An owner lifts a dripping 8 kg pool cleaner out of the water by this grip.

- Load: 150 N upward, at the middle.
- Coordinates in mm: x across from the middle, y rearward, z up.
- The shell's ledge, top at z 219.5, takes four 4.2 mm screws from below at (±108, -114) and (±95, -130).
- Between ledge and grip lies a cover with its surface at z 222 and Ø8.4 holes at the same four places.
- The hand reaches under the grip from behind, into a recess that is open between x ±85 at z 222 and narrows to ±66 at its floor, z 190.
- A loose plate, 2.5 thick, lies at z 222 and closes the grip from below. It must be kept from lifting.
- Nothing may rise above z 250.
- It works under water and is stored in the sun; no air may stay trapped.
- 20,000 a year.

For a hand carrying 150 N I want a broad, rounded grip: 31 mm wide and 17 mm high in the middle, curving back to both pairs of screws. Solid, it would sink and warp as it cools, so it is a shell with a 2.8 mm wall, open below, injection moulded in ASA for the sun.

The lower rear edge, round which the fingers pull, has a 1.5 mm radius from end to end, a little less in the bends. Left sharp, it would press into the hand with up to 150 N, and with the mould's flash on it. So along this edge the mould parts at the top of the radius, z 223.5.

As a simple beam over the 190 mm between the inner screws it carries 150 × 190 / 4 = 7,100 N mm, which gives about 20 MPa at the lower edges. ASA bears roughly twice that.

Four bosses run down through the cover to the ledge, so the screws clamp on solid plastic. The pull acts about 10 mm ahead of the front pair, which takes the most: up to 150 × 26 / 16 / 2 = 122 N a screw. Eight ribs inside end at z 224.5, exactly on top of the loose plate, and hold it down without screws of its own. Two 5.3 mm vents through the top let the air out as the robot sinks.

The model, in CadQuery:

```python
"""Handle."""

import math
import cadquery as cq

DRAFT = 0.6  # least draft of the mouldings
WALL = 2.5
SIDES = (-1, 1)
RIM_Z = 222
LEDGE_Z = 219.5
HANDLE_ROWS = [((0, -125), (0, -156), 239), ((36, -124), (44, -154), 239), ((62, -122), (82, -149), 238.5), ((78, -116), (111, -138), 237.5),
               ((87, -107), (127, -119), 236), ((93, -97), (128, -101), 233.5), ((97, -87), (119, -89), 230.5)]
HANDLE_VENT, HANDLE_RIDGE = (46, -145), 0.55  # the ridge runs at this part of the width
HANDLE_EDGE = 1.5  # radius of the lower rear edge, round which the fingers pull; the mould parts at its top
HANDLE_SCREWS = [(s * x, y) for x, y in ((108, -114), (95, -130)) for s in SIDES]
HANDLE_RIBS = [*HANDLE_SCREWS, *[(s * x, y) for x, y in ((20, -140), (62, -138)) for s in SIDES]]  # they hold the loose plate down
PILOT = {2.9: 2.4, 3.5: 2.9, 4.2: 3.5, 4.8: 4}  # cored holes for thread-forming screws, at their mouths


def tan(angle):
    return math.tan(math.radians(angle))


def place(solid, points):
    """Copies of a solid at the points."""
    return cq.Workplane("XY").pushPoints(points).eachpoint(lambda loc: solid.moved(loc))


def peg(points, d, z0, z1):
    """Round bosses or pockets at the points: d across at z0, narrowing toward z1."""
    h = abs(z1 - z0)
    cone = cq.Solid.makeCone(d / 2, d / 2 - h * tan(DRAFT), h, cq.Vector(0, 0, z0), cq.Vector(0, 0, z1 - z0))
    return place(cone, points)


def slab(points, size, z0, z1):
    """Ribs about the points: their sizes hold at z0, and they narrow toward z1."""
    e = abs(z1 - z0) * tan(DRAFT)
    rib = (
        cq.Workplane("XY", origin=(0, 0, z0))
        .rect(size[0], size[1])
        .workplane(offset=z1 - z0)
        .rect(size[0] - 2 * e, size[1] - 2 * e)
        .loft(ruled=True)
    )
    return place(rib.val(), points)


def handle_edges(inset):
    """Inner and outer edge and height at each station of the handle, from end to end."""
    rows = [((-a[0], a[1]), (-b[0], b[1]), z) for a, b, z in reversed(HANDLE_ROWS[1:])] + HANDLE_ROWS
    out = []
    for k, (a, b, z) in enumerate(rows):
        a, b = cq.Vector(*a, 0), cq.Vector(*b, 0)
        way, end = (b - a).normalized() * inset, cq.Vector(0, -inset * (k in (0, len(rows) - 1)), 0)
        out.append((a + way + end, b - way + end, z - inset))
    return out


def handle_body(inset=0.0):
    sections = []
    for a, b, top in handle_edges(inset):
        foot, lean = RIM_Z - bool(inset), 0.5 * (top + inset == HANDLE_ROWS[-1][2])  # the two ends lean, for draft

        def at(t, h):
            return a + (b - a) * t + cq.Vector(0, -lean * h, foot + (top - foot) * h)

        ridge = at(HANDLE_RIDGE, 1.02)
        back, up = (0, 0) if inset else (HANDLE_EDGE / (b - a).Length, HANDLE_EDGE / (top - foot))  # only the outside is rounded
        edges = [
            cq.Edge.makeBezier([at(0, up), at(0.01, 0.8), at(0.06, 0.92), ridge]),
            cq.Edge.makeBezier([ridge, at(0.94, 0.82), at(0.99, 0.72), at(1, 0)]),
            cq.Edge.makeLine(at(1, 0), at(back, 0)),
        ]
        if not inset:
            edges.append(cq.Edge.makeBezier([at(back, 0), at(0.45 * back, 0), at(0, 0.45 * up), at(0, up)]))
        sections.append(cq.Wire.assembleEdges(edges))
    return cq.Workplane(obj=cq.Solid.makeLoft(sections))


handle = handle_body().cut(handle_body(2.8))

# screw bosses and ribs
bosses = (
    peg(HANDLE_SCREWS, 8.8, 245, RIM_Z + 0.5)
    .union(slab(HANDLE_RIBS, (1.8, 13), 245, RIM_Z + WALL))
    .intersect(handle_body(1.4))
)
handle = handle.union(bosses).union(peg(HANDLE_SCREWS, 8.1, RIM_Z + 1, LEDGE_Z))

pilots = peg(HANDLE_SCREWS, PILOT[4.2], LEDGE_Z, 245).intersect(handle_body(2.2))
handle = handle.cut(pilots).cut(peg(HANDLE_SCREWS, PILOT[4.2], LEDGE_Z, RIM_Z))

vents = [(s * HANDLE_VENT[0], HANDLE_VENT[1]) for s in SIDES]
handle = handle.cut(peg(vents, 5.5, 245, RIM_Z))

result = handle
```
